A drone's cinema camera stands in a cage that tilts about a level axis. Design the plate it stands on. Origin: the middle of the tilt axis; x across, y back from the lens.

- Its upper face lies 101 mm below the axis.
- Two side plates, outer faces at x = ±70, stand on it from y = −49 to −2. They have M3 threads from below at x = ±66, y = −10 and −40.
- The camera's base is 108 wide. It has a 1/4 inch thread at y = 6 and a 3/8 inch one at y = 31, both at x = 0. Screws must stand out 4.5 mm.
- The camera must shift 6 mm each way in y for balance.
- A sensor box, 46 × 54, hangs below, centred at (−43, −19), with M3 screws at (−25.5, 2.5) and (−60.5, −19).
- Load: 4 kg at 3 g, 118 N. It may hang from its screws.
- Everything must swing within 140 mm of the tilt axis.
- 60 a year; keep it light.

118 N on a plate held at its front sides is a modest load, so stiffness, thread depth and weight decide. I mill it from 6061-T6, 6 mm thick. That sinks the M3 heads flush below and gives the sensor box's screws two diameters of thread.

The plate is 140 mm wide and runs from y = −49 to 57, behind both camera threads. Its lowest rear corner swings at 121 mm radius.

Two slots, 7 and 10 mm wide, let the camera screws travel 6 mm each way. They lie in a solid strip 28 mm wide down the middle.

Large windows beside the strip remove weight. The right one is 44 × 88 mm. The left one is only 36 mm long, because the sensor box needs metal ahead of it. Beside the right window the strip is joined to the edge by two bands 9 mm wide. If one band alone took half the load, 59 N at 52 mm, it would see 57 MPa, well within the alloy's yield.

CAD program (CadQuery, mm):

```python
"""Cage floor. z = 0 is its upper face, 101 below the tilt axis; x and y are as in the brief."""

import math
import cadquery as cq

CLEAR = {2: 2.4, 2.5: 2.9, 3: 3.4, 4: 4.5}

TILT_FACE = 95
SPAN = {"pan": 40, "roll": 62, "tilt": 15}  # along each axis of the camera's gimbal, the length of the arm that holds the bearings
HUB_T = {"pan": 27, "roll": 14, "tilt": 8.5}  # along the same axis, the thickness of the part that the shaft turns
SPACER_T = 1.5
BAR_HALF = TILT_FACE - SPAN["tilt"]
CAGE_HALF = BAR_HALF - SPACER_T - HUB_T["tilt"]
CAGE_SIDE_T = 8
CAGE_FRONT = -49
CAGE_PLATE_T = 6
LENS_AT = (0, 22)
CAMERA_SCREWS = {"3/8-16": (9.525, 25.4 / 16, 31), "1/4-20": (6.35, 25.4 / 20, 6)}
SENSOR_BOX_AT = (-43, -19)
SENSOR_BOX_SCREWS = [(17.5, 21.5), (-17.5, 0)]


def rounded_plate(x, y, width, length, radius):
    return (
        cq.Workplane("XY")
        .moveTo(x, y)
        .rect(width, length)
        .extrude(-CAGE_PLATE_T)
        .edges("|Z")
        .fillet(radius)
    )


SENSOR_BOX_HOLES = [(SENSOR_BOX_AT[0] + x, SENSOR_BOX_AT[1] + y) for x, y in SENSOR_BOX_SCREWS]

floor = rounded_plate(0, CAGE_FRONT + 53, 2 * CAGE_HALF, 106, 3.5)
for size, _, y in CAMERA_SCREWS.values():
    width = math.ceil(size + 0.3)
    floor = floor.moveTo(LENS_AT[0], y).slot2D(12 + width, width, 90).cutBlind(-CAGE_PLATE_T)  # fore and aft balance
floor = floor.cut(rounded_plate(36, CAGE_FRONT + 53, 44, 88, 6))
floor = floor.cut(rounded_plate(-36, CAGE_FRONT + 79, 44, 36, 6))
floor = floor.pushPoints(SENSOR_BOX_HOLES).hole(3, CAGE_PLATE_T)

# cage screws, countersunk from below
underside = cq.Plane(origin=(0, CAGE_FRONT + 24, -CAGE_PLATE_T), xDir=(1, 0, 0), normal=(0, 0, -1))
floor = (
    floor.copyWorkplane(cq.Workplane(underside))
    .rarray(2 * CAGE_HALF - CAGE_SIDE_T, 30, 2, 2)
    .cskHole(CLEAR[3], 2.24 * 3, 90, CAGE_PLATE_T)
)

result = floor
```
